The cargo hatch of a drone is locked by a quarter turn, by hand and with gloves on. This is the piece that the hand turns. One per aircraft, 60 a year.

Datum is the hatch's outer surface on the latch axis. The skin is 0.4 mm thick with a 12.5 mm hole. A rubber ring, 12 mm inside and 2 mm thick, must be squeezed to about 1.6 mm between this piece and the skin. Below, a cam has a square socket of 8.3 mm from 0.8 to 12 mm under the datum, and a 5 mm floor under that. A 2.9 x 13 tapping screw comes up through the floor and holds the two together.

Expect a push of 20 N at 35 mm from the axis. It sits in sun, rain and airflow.

At 60 a year this is a print, in ASA for the sunlight. The grip is a bar 85 x 14 x 7 mm, widened to an 18 mm disc at the axis so that it covers the rubber ring. Its underside lies 1.6 mm off the skin, to set the ring's squeeze. The cam begins 0.4 mm below the skin's inside, so with that gap left open the ring would lift handle and cam by 0.4 mm, back to about its free 2 mm, and would not seal. A plastic washer 0.4 mm thick, 12.2 mm inside and 16 mm outside, goes on the stem between skin and cam and fills the gap.

A 12 mm round stem turns in the skin's hole with 0.25 mm of room all round, and ends 0.8 mm below the surface, where the cam begins. An 8 mm square goes on to 12 mm and drives the cam with 0.3 mm of play. The 0.7 N m from the hand puts about 7 MPa of shear into it.

A 2.3 mm hole, 11 mm deep, takes the 8 mm of screw that pass the cam's floor. The piece prints upside down on its flat top, whose edge has a 1 mm chamfer.

The part in FreeCAD (millimetres):

```python
"""Latch handle."""

import math

import FreeCAD as App
import Part
from FreeCAD import Vector

MIDDLE_SHELL = 0.4
LATCH_STEM = 12


def bore(shape, d, depth, pos, direction):
    """A blind hole into the shape from pos."""
    return shape.cut(Part.makeCylinder(d / 2, depth, pos, direction))


CAM_Z = -12
HANDLE_SIZE, HANDLE_Z, LATCH_SQUARE, LATCH_NECK = (85, 14, 7), 1.6, 8, -MIDDLE_SHELL - 0.4  # a 0.4 washer lies between skin and cam

# Outline: a slot with a round boss of radius 9 in the middle
length, width, height = HANDLE_SIZE
r = width / 2
end = length / 2 - r
boss = 9
x = math.sqrt(boss**2 - r**2)


def point(px, py):
    return Vector(px, py, HANDLE_Z)


outline = Part.Wire([
    Part.LineSegment(point(-end, -r), point(-x, -r)).toShape(),
    Part.Arc(point(-x, -r), point(0, -boss), point(x, -r)).toShape(),
    Part.LineSegment(point(x, -r), point(end, -r)).toShape(),
    Part.Arc(point(end, -r), point(end + r, 0), point(end, r)).toShape(),
    Part.LineSegment(point(end, r), point(x, r)).toShape(),
    Part.Arc(point(x, r), point(0, boss), point(-x, r)).toShape(),
    Part.LineSegment(point(-x, r), point(-end, r)).toShape(),
    Part.Arc(point(-end, r), point(-end - r, 0), point(-end, -r)).toShape(),
])
part = Part.Face(outline).extrude(Vector(0, 0, height))
top_edges = [e for e in part.Edges if e.CenterOfMass.z > HANDLE_Z + height - 0.01]
part = part.makeChamfer(1, top_edges)

stem = Part.makeCylinder(LATCH_STEM / 2, HANDLE_Z - LATCH_NECK, Vector(0, 0, LATCH_NECK))
square = Part.makeBox(LATCH_SQUARE, LATCH_SQUARE, HANDLE_Z - CAM_Z,
                      Vector(-LATCH_SQUARE / 2, -LATCH_SQUARE / 2, CAM_Z))
part = part.fuse(stem.fuse(square)).removeSplitter()
part = bore(part, 2.3, 11, Vector(0, 0, CAM_Z), Vector(0, 0, 1))

result = part
Part.show(result)
```
